The wrist of our painting arm is a tube with a motor in it, and its rear end is open. We need a closure that keeps paint mist off the motor's encoder.

Datum is the tube's machined rear face. The tube is 70 mm across, with a 56 mm bore and four M3 threads, 7.5 mm deep, on a 63 mm circle. The motor ends 4 mm inside the face. The wrist swings about an axis 49 mm in front of the face, and the nearest part of the fork behind it is 74 mm from that axis. The closure carries no load. It will be wiped with thinner, and comes off when the motor is serviced. 200 a year.

A plain turned disc does this, so there is no case for a casting or a mould. It is 6061-T6, painted, with the spigot masked.

The disc is 70 mm across, flush with the tube, and 4 mm thick. An M3 × 10 screw then has 6 mm in the thread. A spigot of 55.92 mm centres it in the 56 mm bore. It is 2 mm long, which leaves 2 mm to the end of the motor.

As the wrist swings, the disc's rear corner runs at √(53² + 35²) = 64 mm from the axis, and the screw heads at about 61 mm. Both pass the fork, at 74 mm. Liquid sealant under the flat face keeps the mist out, so no groove is needed.

The part in build123d (millimetres):

```python
"""Wrist cap."""

import math
from typing import NamedTuple
from build123d import *

UP = Vector(0, 0, 1)
FAR = Vector(0, 1, 0)
FRONT, BACK = Vector(1, 0, 0), Vector(-1, 0, 0)
STOCK = 3
PLAY = 0.04  # between spigot and bore, on each side
LEAD = 0.5  # lead-in chamfer
PITCH = {2.5: 0.45, 3: 0.5, 4: 0.7, 5: 0.8, 8: 1.25, 16: 2}
TAP_DRILL = {2.5: 2.05, 3: 2.5, 4: 3.3, 5: 4.2, 8: 6.8, 16: 14}
CLEAR = {2.5: 2.9, 3: 3.4, 4: 4.5, 5: 5.5, 10: 11}
SUNK_HEAD = 2.24  # ISO 10642, times the thread


class Seat(NamedTuple):
    """A round recess with its mouth at `at`, open toward `way`."""
    at: Vector
    way: Vector
    d: float
    depth: float
    lead: float = LEAD

    @property
    def floor(self):
        return self.at - self.way * self.depth

    @property
    def cored(self):
        return round(self.d - 2 * STOCK)


class Holes(NamedTuple):
    """Like holes with their mouths at `spots`, open toward `way`."""
    spots: list
    way: Vector
    d: float
    depth: float
    kind: str = "clear"  # clear, tapped (blind), tapped through, flat, point, reamed (blind), reamed through, sunk


def frame(at, way):
    return Plane(at, x_dir=FAR if abs(way.X) > 0.1 else FRONT, z_dir=way)


def ring(at, way, pcd, count, start=None):
    """Points on a bolt circle; without a start they straddle the frame's x axis."""
    turns = [math.radians((180 / count if start is None else start) + 360 * k / count) for k in range(count)]
    return [frame(at, way).from_local_coords((pcd / 2 * math.cos(t), pcd / 2 * math.sin(t), 0)) for t in turns]


WRIST_TUBE = 35
WRIST_ROOM = 28
WRIST_BACK = -49
wrist_cap_seat = Seat(FRONT * WRIST_BACK, BACK, 2 * WRIST_ROOM, 8)
WRIST_CAP_PCD, WRIST_CAP = 63, 4


def turned(points):
    """The solid of revolution about Z of a half section (radius, z)."""
    return Solid.revolve(Face(Wire.make_polygon([(r, 0, z) for r, z in points])), 360, Axis.Z)


def point_of(d):
    """Length of a 118 degree drill point."""
    return d / 2 / math.tan(math.radians(59))


def drilled_depth(holes):
    """How deep the drill's full diameter goes under a blind thread or reamed hole."""
    return holes.depth + (3 * PITCH[holes.d] if holes.kind == "tapped" else 1)


def cut(*solids):
    add(list(solids), mode=Mode.SUBTRACT)


def drill(*patterns):
    for h in patterns:
        r, end = h.d / 2, -h.depth
        if h.kind in ("tapped", "reamed"):
            core, deep = (TAP_DRILL[h.d] if h.kind == "tapped" else h.d - 0.2) / 2, -drilled_depth(h)
            section = [(0, deep - point_of(2 * core)), (core, deep), (core, end), (r, end), (r, 0)]
        elif h.kind == "flat":
            section = [(0, end), (r, end), (r, 0)]
        elif h.kind == "point":
            section = [(0, end - point_of(h.d)), (r, end), (r, 0)]
        elif h.kind == "sunk":
            head = SUNK_HEAD * h.d / 2 + 0.1
            section = [(0, end), (CLEAR[h.d] / 2, end), (CLEAR[h.d] / 2, CLEAR[h.d] / 2 - head), (head, 0)]
        else:
            section = [(0, end - 1.5), (r, end - 1.5), (r, 0)]
        tool = turned([*section, (0, 0)])
        cut(*(frame(p, h.way) * tool for p in h.spots))


def revolved(section):
    """Adds the solid of revolution about Z of a half section (radius, z)."""
    with BuildSketch(Plane.XZ) as half:
        Polygon(*section, align=None)
    revolve(half.sketch, Axis.Z)


def tube_section(*steps):
    """A half section from (diameter, z, chamfer) corners."""
    points = [Vector(d / 2, z) for d, z, *_ in steps]
    out = []
    for step, before, here, after in zip(steps, points[-1:] + points, points, points[1:] + points[:1]):
        c = step[2] if len(step) > 2 else 0
        out += [here + (p - here).normalized() * c for p in (before, after)] if c else [here]
    return [(round(p.X, 3), round(p.Y, 3)) for p in out]


wrist_cap_section = tube_section((0, -2), (wrist_cap_seat.d - 2 * PLAY, -2, LEAD), (wrist_cap_seat.d - 2 * PLAY, 0), (2 * WRIST_TUBE, 0), (2 * WRIST_TUBE, WRIST_CAP, LEAD), (0, WRIST_CAP))
wrist_cap_screw_holes = Holes(ring(UP * WRIST_CAP, UP, WRIST_CAP_PCD, 4), UP, CLEAR[3], WRIST_CAP + 2)

with BuildPart() as part:
    revolved(wrist_cap_section)
    drill(wrist_cap_screw_holes)

result = part.part
```
